Four identical uprights carry a steam vessel above the base of a floor-standing lab machine. Datum: the axis of an M10 thread that comes up through the base, z = 0 on the base's top face, x pointing away from the vessel.

- The vessel's carrier plate has its underside at z = 797, with two M6 tapped holes at x = 0, y = ±10.
- Sheet-metal covers lie against a flat upright face at x = -15, which looks away from the vessel. They are held by 4.2 mm tapping screws at y = 0 and z = 143, 243, 458 and 673.
- An M10 nut, 16 mm across flats, must turn at the foot.
- Load: the full machine weighs 90 kg. On an uneven floor two posts may carry it all, 440 N each.
- Dry, warm cabinet interior; not seen.
- One design for all four corners; 6,000 a year.

The post is a strut with a flat face and two feet, so one piece of 2 mm galvanised sheet, laser-cut and bent, does it without welding or paint.

The web is the flat face. Two flanges turn 22 mm deep toward the vessel and make a channel 44 mm wide, which leaves the outer face free for the covers. At each end a tab 36 mm wide turns outward. It carries an 11 mm hole at the foot and two 6.6 mm holes at the top. The tabs reach 28 mm from the web's face, and with the screw 15 mm out the M10 nut clears the bend.

The weakest place is the bare web between tab and flanges, 36 x 2 mm. If the weight bears just beyond the bend, 3 mm off the web's middle, 440 N gives 6 MPa direct and 55 MPa in bending.

Four 3.5 mm holes in the web take the tapping screws. The post is symmetrical about its middle plane, so it fits all four corners.

The model, in build123d:

```python
"""Post. Here x = 0 is the web's outer face, so the M10 thread's axis, the brief's datum, lies at x = 15; y and z are the brief's."""

from build123d import *

BASE_Z = 107
FRAME_SHEET = 2
PILOT = 3.2
CLEAR_6 = 6.6
CLEAR_10 = 11
POST_X, POST_YS, POST_W, POST_D, POST_TAB = 178, (-188, 196), 44, 22, 28
POST_BOLT_X, POST_BOLT_PITCH = POST_X + 15, 20
HOOD_SCREW_ZS = (250, 350)
PLATE_Z, PLATE_T = 910, 6
TRAY_SCREWS = [(POST_YS[1], z) for z in (350, 565, 780)]
ADD, CUT = Mode.ADD, Mode.SUBTRACT
BASE = (Align.CENTER, Align.CENTER, Align.MIN)
UP, DOWN = (0, 0, 1), (0, 0, -1)
TO_LEFT = (-1, 0, 0)


def at(point, way=UP, across=None):
    """A place whose z axis points along way."""
    return Location(Plane(origin=point, z_dir=way, x_dir=across))


def rounds(d, length, points, way=UP, mode=ADD):
    with Locations([at(p, way) for p in points]):
        Cylinder(d / 2, length, align=BASE, mode=mode)


def holes(d, depth, points, way=UP):
    rounds(d, depth, points, way, CUT)


def outline(corners, radius):
    """A polygon with round corners: one radius for all, or one for each."""
    turn = sum(a[0] * b[1] - a[1] * b[0] for a, b in zip(corners, corners[1:] + corners[:1]))
    with BuildSketch() as shape:
        Polygon(*(corners if turn > 0 else corners[::-1]), align=None)
        for corner, r in zip(corners, radius if isinstance(radius, list) else [radius] * len(corners)):
            if r:
                fillet(shape.vertices().sort_by_distance(corner)[0], r)
    return shape.sketch


def slab(plane, shape, span, mode=ADD):
    """A flat shape drawn out from span[0] to span[1] on the axis square to the plane."""
    way = sum(plane.z_dir)
    extrude(plane.offset(way * span[0]) * shape, span[1] - span[0], dir=plane.z_dir * way, mode=mode)


def folded(plane, corners, t, span, radius=None):
    """Sheet with square bends: the metal lies to the left of the line through corners; the inner radius is t unless given."""
    near = [Vector(c) for c in corners]
    steps = [(b - a).normalized() for a, b in zip(near, near[1:])]
    lefts = [Vector(), *[Vector(-step.Y, step.X) * t for step in steps], Vector()]
    far = [point + before + after for point, before, after in zip(near, lefts, lefts[1:])]
    radii = [(radius or t) + t * (a.cross(b).Z > 0) for a, b in zip(steps, steps[1:])]
    facing = [2 * (radius or t) + t - r for r in radii]
    slab(plane, outline([(p.X, p.Y) for p in near + far[::-1]], [0, *radii, 0, 0, *facing[::-1], 0]), span)


t, top, half = FRAME_SHEET, PLATE_Z - PLATE_T - BASE_Z, POST_W / 2
with BuildPart() as post:
    folded(Plane.XY, [(-POST_D, -half), (0, -half), (0, half), (-POST_D, half)], t, (3 * t, top - 3 * t))
    folded(Plane.XZ, [(POST_TAB, top), (-t, top), (-t, 0), (POST_TAB, 0)], t, (2 * t - half, half - 2 * t))
    holes(CLEAR_10, t, [(POST_BOLT_X - POST_X, 0)])
    holes(CLEAR_6, t, [(POST_BOLT_X - POST_X, s * POST_BOLT_PITCH / 2, top) for s in (-1, 1)], DOWN)
    holes(PILOT + 0.3, t, [(0, 0, z - BASE_Z) for z in {*HOOD_SCREW_ZS, *[z for _, z in TRAY_SCREWS]}], TO_LEFT)

result = post.part
```
